Carries one wheel of a small toy robot and the slip clutch that drives it. Distances in mm outward from the robot's mid-plane, where a second axle begins.
- 0 to 3.9: plain bearing, bore 3.7.
- From 4.2: a DIN 6799 clip, size 2.3, backs a spring of 7.7 N.
- 17.5 to 20.5: gear, bore 3.7, turns freely.
- 20.5 to 22.7: clutch hub, bore 3.97, must not turn on the axle (35 mN m) or move outward.
- 24.0 to 27.4: plain bearing in a cover, bore 4.2. A recess 6.1 wide leads to its inner face. The cover goes on after all the above.
- From 28.2: wheel, bore 3.77, 8.4 deep, pressed on last.
- Loads: 90 N pull on the wheel; 55 N across at 31.6.
- 200,000 pieces a year, indoors, greased.

At 200,000 a year a stepped pin with a collar is best cold headed: little waste, and the grain follows the shape. C10C heads well. Bending is low: 55 × 4.2 mm on a 4 mm section gives 37 MPa.

The steps follow the order of assembly. The 3.5 mm shank lets gear and spring slide on from the inner end. Beyond it the axle is 4 mm, with a rolled knurl that grips the hub. The collar, 5.6 mm across and 1 thick, stops the hub on one side and bears on the cover when the wheel is pulled.

The wheel's end is only 3.8 mm, so the cover's bore passes over its knurl.

The clip's groove is plunged afterwards. It is the weakest section, 2.3 mm across, but lies close to the inner bearing: about 14 N × 2.5 mm gives 29 MPa. The inner tip starts at 0.2, so when both wheels are pressed on at once the two axles meet before a clip touches its bearing. Nickel plating keeps rust off.

The part in build123d (millimetres):

```python
"""Axle. The headed collar stops the clutch hub, and bears on the cover when the wheel is pulled; an E-clip seats the spring. The wheel's end is thinner,
so that the cover slips over its knurl. Both wheels are pressed on at once, up to the tips, while the axles' inner ends meet"""

from build123d import *

WHEEL_IN = 28.2
OUTPUT_SPAN = (17.5, 20.5)
HUB_END = 22.7
AXLE_D = 4
SHANK_D = 3.5
SPIGOT_D = 3.8
AXLE_SPAN = (0.2, 36.6)
COLLAR_D, COLLAR_SPAN = 5.6, (HUB_END, HUB_END + 1)
CLIP_GROOVE = 2.3
CLIP_SLOT = 0.65
CLIP_X = 4.2
KNURLS = [(OUTPUT_SPAN[1] + 0.5, HUB_END), (29, 35.6)]  # for hub and wheel; drawn plain, but rolled to 4.15 and 3.95 across their crests


def discs(d, *spots):
    with BuildSketch() as s:
        with Locations(*(spots or [(0, 0)])):
            Circle(d / 2)
    return s.sketch


def figure(points, r=0, grow=0):
    """A polygon, its corners rounded by r, grown all round."""
    with BuildSketch() as s:
        Polygon(*points, align=None)
        if r:
            fillet(s.vertices(), r)
        if grow:
            offset(amount=grow)
    return s.sketch


def prism(sketch, start, end, draft=0.0, plane=Plane.XY):
    """The sketch extruded from one height to another, narrowing on the way by the draft angle."""
    solids = [Solid.extrude(f, (0, 0, abs(end - start))) for f in sketch.faces()]
    if draft:
        solids = [s.draft([f for f in s.faces() if abs(f.normal_at().Z) < 0.5], Plane.XY, draft) for s in solids]
    return [plane.location * Pos(0, 0, start) * (s if end > start else s.mirror(Plane.XY)) for s in solids]


def pocket(*sizes, **more):
    add(prism(*sizes, **more), mode=Mode.SUBTRACT)


def turned(points):
    """A profile of (radius, height) revolved about z."""
    with BuildPart() as p:
        revolve(Plane.XZ * figure(points), Axis.Z)
    return p.part


def axle_profile():
    r, shank, collar, spigot, (start, end), (under, over) = AXLE_D / 2, SHANK_D / 2, COLLAR_D / 2, SPIGOT_D / 2, AXLE_SPAN, COLLAR_SPAN
    return [(0, start), (shank - 0.3, start), (shank, start + 0.3), (shank, OUTPUT_SPAN[1]), (r, KNURLS[0][0]), (r, under),
            (collar - 0.2, under), (collar, under + 0.2), (collar, over - 0.2), (collar - 0.2, over), (r, over),
            (r, WHEEL_IN - 0.4), (spigot, WHEEL_IN), (spigot, end - 0.6), (spigot - 0.3, end), (0, end)]


with BuildPart() as p:
    add(turned(axle_profile()))
    pocket(discs(AXLE_D) - discs(CLIP_GROOVE), CLIP_X, CLIP_X + CLIP_SLOT)

result = p.part
```
